The long top hatch of a cargo drone is a 0.5 mm formed sheet, too limp to squeeze its own seal. It needs a stiffener along each side, six a year in all, which also hooks the hatch in at the front.

Datum: y aft, z up, in mm.
- The hatch's underside along the stiffener: z = 379 at y = -513, 444 at -280, 463 at -110, 462 at 80, 444 at 280, 417 at 500, 391 at 720.
- The front frame fills y = -521.5 to -518.5. It has a slot 4 wide from z = 348 to 358.5.
- The rear frame's front face is at y = 718.5.
- Two more frames, 3 thick and centred on y = -100 and 330, cross the stiffener's way. Each has a notch for it, 4 wide and open at the top, whose floor lies 14 under the hatch's underside.
- Three cross bars with the hatch's screws meet the stiffener at y = -112, 318 and 708.
- The seal pushes the whole hatch up with about 22 N. Between screws the edge may bow by 1 mm.
- One person lifts the hatch off, so keep it light.

Stiffness decides here. Each rail carries 11 N over about 1.24 m, or 8.9 N/m, and the screws are up to 430 apart.

I cut it from 3 mm plywood, on edge, so that the laser gives the hatch's curve directly. At 13 deep with a 5 mm slot, the second moment is 3 x (13³ - 5³) / 12 = 518 mm⁴. As a simple beam with 9 GPa it bows 0.85 mm, inside the limit. A solid rail 8 deep would bow 3.4 mm.

The 26 lightening slots run along the middle of the depth, where they cost little stiffness. They leave 4 mm above and below, and stop near the three cross bars, where glue and screw loads enter.

At the front the rail drops to a tongue 7 high and 10 long. It passes through the 3 mm frame, whose slot holds it down. The tongue's upper front corner is cut back, so it enters the slot while the hatch is still tilted.

The part in build123d (millimetres):

```python
"""Hatch rail, drawn flat: X is the brief's y, Y is its z, and the thickness is centred on Z = 0."""

import math
from functools import cache
from typing import NamedTuple
from build123d import *

class Hull(NamedTuple):
    """A streamlined body along y. Rows: y, half width, bottom, top. Fullness: 2 is an ellipse, 4 a rounded square."""

    rows: tuple
    fullness: float
    round_nose: bool = True

    def pace(self, y):
        """Stations crowd toward a round nose."""
        return math.sqrt(y - self.rows[0][0] + 1) if self.round_nose else y

    @cache
    def lines(self):
        return Edge.make_spline([Vector(row[1:]) for row in self.rows], parameters=[self.pace(row[0]) for row in self.rows]).geom_adaptor()

    def size(self, y, inset=0.0):
        """Half width, bottom and top at y, that far under the surface."""
        here, next_to = (self.lines().Value(self.pace(v)).Coord() for v in (y, y + 0.01))
        return [a + way * inset * math.hypot(1, (b - a) / 0.01) for a, b, way in zip(here, next_to, (-1, 1, -1))]

    def height(self, y, x, side, inset=0.0):
        """The z of the top (side 1) or the bottom (-1) at x, y."""
        half, bottom, top = self.size(y, inset)
        return (top + bottom) / 2 + side * (top - bottom) / 2 * (1 - (x / half) ** self.fullness) ** (1 / self.fullness)

    def width(self, y, z):
        """The x of the flank at y, z."""
        half, bottom, top = self.size(y)
        return half * (1 - abs((2 * z - top - bottom) / (top - bottom)) ** self.fullness) ** (1 / self.fullness)

    def ring(self, half, bottom, top):
        """Points x, z round a section, from its keel."""
        count, points = 48 if self.fullness > 3 else 20, []
        for k in range(count):
            across, up = math.sin(2 * math.pi * k / count), -math.cos(2 * math.pi * k / count)
            reach = (abs(across) ** self.fullness + abs(up) ** self.fullness) ** (-1 / self.fullness)
            points.append((half * reach * across, (top + bottom) / 2 + (top - bottom) / 2 * reach * up))
        return points

    @cache
    def solid(self, inset=0.0, start=None, end=None, count=18):
        first, last = (self.pace(self.rows[k][0] if y is None else y) for k, y in ((0, start), (-1, end)))
        paces = [first + (last - first) * k / (count - 1) for k in range(count)]
        stations = [p * p + self.rows[0][0] - 1 if self.round_nose else p for p in paces]
        return Solid.make_loft([Wire([loop([(x, y, z) for x, z in self.ring(*self.size(y, inset))])]) for y in stations])


def curve(points):
    return Edge.make_spline([Vector(p) for p in points], parameters=list(range(len(points))))


def loop(points):
    return Edge.make_spline([Vector(p) for p in points], periodic=True, parameters=list(range(len(points) + 1)))


BOND = 0.15  # glue line
PLY = 3  # frames, floors and ribs
FUSELAGE = Hull((
    (-657, 60, 269, 273), (-645, 72, 254, 299), (-586, 92, 222, 353), (-513, 104, 195, 389), (-438, 113, 175, 414),
    (-280, 126, 157, 451), (-110, 135, 155, 469), (80, 142, 156, 467), (280, 147, 157, 448), (500, 148, 159, 421),
    (720, 138, 174, 395), (950, 110, 224, 375), (1120, 76, 296, 366), (1230, 50, 348, 357)), 3.8)
FUSELAGE_SKIN = 0.5
SEAM = 80  # the flanks meet hatch and belly at this x, over the longerons
FRAME_Y = (-520, -100, 330, 720, 953)
NOSE_END = FRAME_Y[0] - PLY / 2 - BOND
LONGERON_T = 6
RAIL_X, RAIL_H = SEAM - LONGERON_T / 2 - 0.3 - PLY / 2, 13  # the hatch's rails
TONGUE_L, TONGUE_H, TONGUE_DROP = 10, 7, 17  # their tongues in the nose frame, and how far they lie under the rails' edge
HATCH_SCREW_Y = [y - 12 for y in FRAME_Y[1:4]]  # three captive screws hold the hatch; their folding rings turn them and lift it
UNDER_HATCH = FUSELAGE_SKIN + BOND


def rail_edge(y):
    return FUSELAGE.height(y, RAIL_X + PLY / 2, 1, UNDER_HATCH)


TONGUE_TOP = rail_edge(NOSE_END) - TONGUE_DROP


def side_view(edge, start, end):
    return [(y, edge(y)) for y in (start + (end - start) * (k / 40) ** 1.3 for k in range(41))]


def strip(outer_edge, inner_edge, start, end):
    """An outline that follows the fuselage's side view."""
    outer, inner = (side_view(edge, start, end) for edge in (outer_edge, inner_edge))
    return Wire([curve(outer), Edge.make_line(outer[-1], inner[-1]), curve(inner[::-1]), Edge.make_line(inner[0], outer[0])])


front, low = FRAME_Y[0] + PLY / 2 + 0.5, TONGUE_TOP - TONGUE_H
within = lambda y: (y, rail_edge(y) - RAIL_H / 2)
with BuildPart() as rail:
    with BuildSketch():
        add(Face(strip(rail_edge, lambda y: rail_edge(y) - RAIL_H, front, FRAME_Y[3] - PLY / 2 - 0.5)))
        Polygon((front - TONGUE_L, low), (front + 10, low), within(front + 40), within(front), (front, TONGUE_TOP),
                (front - TONGUE_L + 3, TONGUE_TOP), (front - TONGUE_L, TONGUE_TOP - 2), align=None)
        for y in range(-450, 680, 40):  # lightening, but not at the bridges
            if min(abs(y - at) for at in HATCH_SCREW_Y) > 25:
                SlotCenterPoint(within(y), within(y + 13), 5, mode=Mode.SUBTRACT)
    extrude(amount=PLY / 2, both=True)

result = rail.part
```
